Each hand of a vacuum wafer robot needs a flat piece between its support and its thin blade; 300 a year. Measured from the wrist axis along the hand, and from this piece's underside, the support has a face 64 mm wide from x 54 to 101, with M4 threads at x 59 and 96, y ±25. On one hand that face is above the piece, on the other below, and one design must serve both. The blade is 2.5 mm thick and 93 mm wide; its tail begins at x 152 with its underside at z 2.5, and has M3 holes at x 181, y 0 and ±40, with a 3 mm threaded clamp plate beneath. The wafer lies at z 5.5 and may reach back to x 190. The hands are stacked 10 mm apart and must pass with at least 1.5 mm between them. Worst load: 5.44 kg at x 343.

Stacked hands leave little height. At 7.5 mm thick, and with the clamp plate 0.5 mm below, the piece passes the next hand with 2 mm to spare. No screw head may stand out, so all are countersunk. The four M4 holes are countersunk on both faces, and 3 mm remains between the cones; the same piece can then hang under one support or lie on the other.

It is milled from 6061 plate and left bare. The tail is 64 mm wide like its support, and flares to 93 mm for the blade.

From x 152 the underside is cut away 5 mm deep, for the blade and its clamp. The lip above is 2.5 mm thick and ends at x 186, behind the wafer. Its root is the weakest place: 53.4 N x 0.191 m = 10.2 N m on 93 x 2.5 mm gives 105 MPa, against about 276 at yield.

The model, in FreeCAD:

```python
"""Blade holder. Countersunk on both faces: it hangs under one hand's support, and lies on the other's."""

import FreeCAD as App
import Part
from FreeCAD import Vector

CLEARANCE = {3: 3.4, 4: 4.5, 5: 5.5, 6: 6.6}
TONGUE_HALF = 32
HOLDER_X, HOLDER_T, HOLDER_HALF = (54, 113, 140, 152, 186), 7.5, 46.5  # tail, flare, full width, step, nose
BLADE_SEAT = 2.5
BLADE_T = 2.5


def grid(xs, ys):
    return [(x, y) for x in xs for y in ys]


def down(points, z):
    """Sites of holes or screws that point down from height z."""
    return [App.Placement(Vector(x, y, z), App.Rotation()) for x, y in points]


def up(points, z):
    return [App.Placement(Vector(x, y, z), App.Rotation(Vector(1, 0, 0), 180)) for x, y in points]


HOLDER_SCREWS = grid((59, 96), (-25, 25))
CLAMP_SCREWS = grid((HOLDER_X[4] - 5,), (-40, 0, 40))


def both_sides(half):
    """An outline that is symmetric about X, from its +y half."""
    return [(x, -y) for x, y in half] + half[::-1]


def cutter(*steps):
    """Turned piece from (diameter, z) steps."""
    corners = [(0, steps[0][1]), *steps, (0, steps[-1][1])]
    points = [Vector(d / 2, 0, z) for d, z in corners]
    profile = Part.Face(Part.makePolygon(points + points[:1]))
    return profile.revolve(Vector(0, 0, 0), Vector(0, 0, 1), 360)


def sink(shape, sites, *steps):
    tool = cutter(*steps)
    return shape.cut([tool.transformed(site.toMatrix()) for site in sites]).removeSplitter()


def countersunk(shape, sites, m, depth):
    return sink(shape, sites, (2.24 * m + 0.4, 0.2), (CLEARANCE[m], (CLEARANCE[m] - 2.24 * m) / 2), (CLEARANCE[m], -depth))


tail, flare, wide, step, nose = HOLDER_X
plan = [Vector(x, y, 0) for x, y in both_sides([(tail, TONGUE_HALF), (flare, TONGUE_HALF), (wide, HOLDER_HALF), (nose, HOLDER_HALF)])]
holder = Part.Face(Part.makePolygon(plan + plan[:1])).extrude(Vector(0, 0, HOLDER_T))

# upright edges between tail and nose
corners = [
    e for e in holder.Edges
    if abs(e.CenterOfMass.z - HOLDER_T / 2) < 0.01 and tail + 1 < e.CenterOfMass.x < nose - 1
]
holder = holder.makeFillet(10, corners)

holder = holder.cut(Part.makeBox(nose - step, 2 * HOLDER_HALF, BLADE_SEAT + BLADE_T, Vector(step, -HOLDER_HALF, 0)))
holder = countersunk(holder, down(CLAMP_SCREWS, HOLDER_T), 3, HOLDER_T)
holder = countersunk(holder, down(HOLDER_SCREWS, HOLDER_T) + up(HOLDER_SCREWS, 0), 4, HOLDER_T)

result = holder
Part.show(result)
```
